In a pipe crawler's hull a small roller chain links front and rear axle on each side. Its lower run would sag onto the aluminium floor and wear it; this part lies between them.

Measured from the floor, the hull's middle plane (x) and the middle of the wheelbase (y, toward the rear), for the left side:
- Chain: x 28.2 to 36.2, its plates' lower edge 1.7 above the floor, running between sprockets at y ±139.7.
- Side wall at x 37.
- Two M3 threads in the floor at x 24, y ±45, for pan heads 5.6 across.
- A guide's foot stands on the floor at x 20 to 27.5, y −30 to −23.
- Grease, and chain speeds below 0.1 m/s.
- The right side is the same, turned half round, except for that foot, which stays at y −30 to −23. One part should serve both.
- 120 a year.

With only 1.7 mm under the chain, a flat strip is all that fits. Acetal sheet of 1.5 mm leaves about 0.2 mm, so the chain touches it only when it sags. Acetal slides well on greased steel and doesn't swell.

The strip is laser cut, which needs no tool. It is 8.3 wide, from x 28.5 to 36.8, which covers the chain's plates and stays off the wall. At 236 long it ends at y ±118, short of the sprockets' centres, where the chain begins to climb.

The screws can't stand under the chain, so two tabs reach inward to x 20. There a pan head ends at x 26.8, some 1.4 clear of the chain. The tabs sit evenly about the middle and miss the guide's foot at either end, so the same strip turned half round fits the other side.

The model, in build123d:

```python
"""Chain strip. Lies between the chain's lower run and the floor."""

from build123d import *

CLEARANCE = {1.6: 1.8, 2: 2.4, 2.5: 2.9, 3: 3.4, 4: 4.5, 5: 5.5, 6: 6.6}  # ISO 273
GUIDE_X, GUIDE_TAB_X, GUIDE_SCREW_X = (28.5, 36.8), 20, 24
STRIP_L, STRIP_T, STRIP_TAB, STRIP_SCREW_Y = 236, 1.5, 12, 45
STRIP_SCREWS = [(s * GUIDE_SCREW_X, t * STRIP_SCREW_Y) for s in (1, -1) for t in (1, -1)]
SIDES = (1, -1)  # rear, front

with BuildPart() as strip:
    with BuildSketch():
        with Locations((sum(GUIDE_X) / 2, 0)):
            RectangleRounded(GUIDE_X[1] - GUIDE_X[0], STRIP_L, 3)
        with Locations([(GUIDE_TAB_X, t * STRIP_SCREW_Y) for t in SIDES]):
            RectangleRounded(GUIDE_X[1] - GUIDE_TAB_X - 1, STRIP_TAB, 2, align=(Align.MIN, Align.CENTER))
        with Locations(STRIP_SCREWS[:2]):
            Circle(CLEARANCE[3] / 2, mode=Mode.SUBTRACT)
    extrude(amount=STRIP_T)

result = strip.part
```
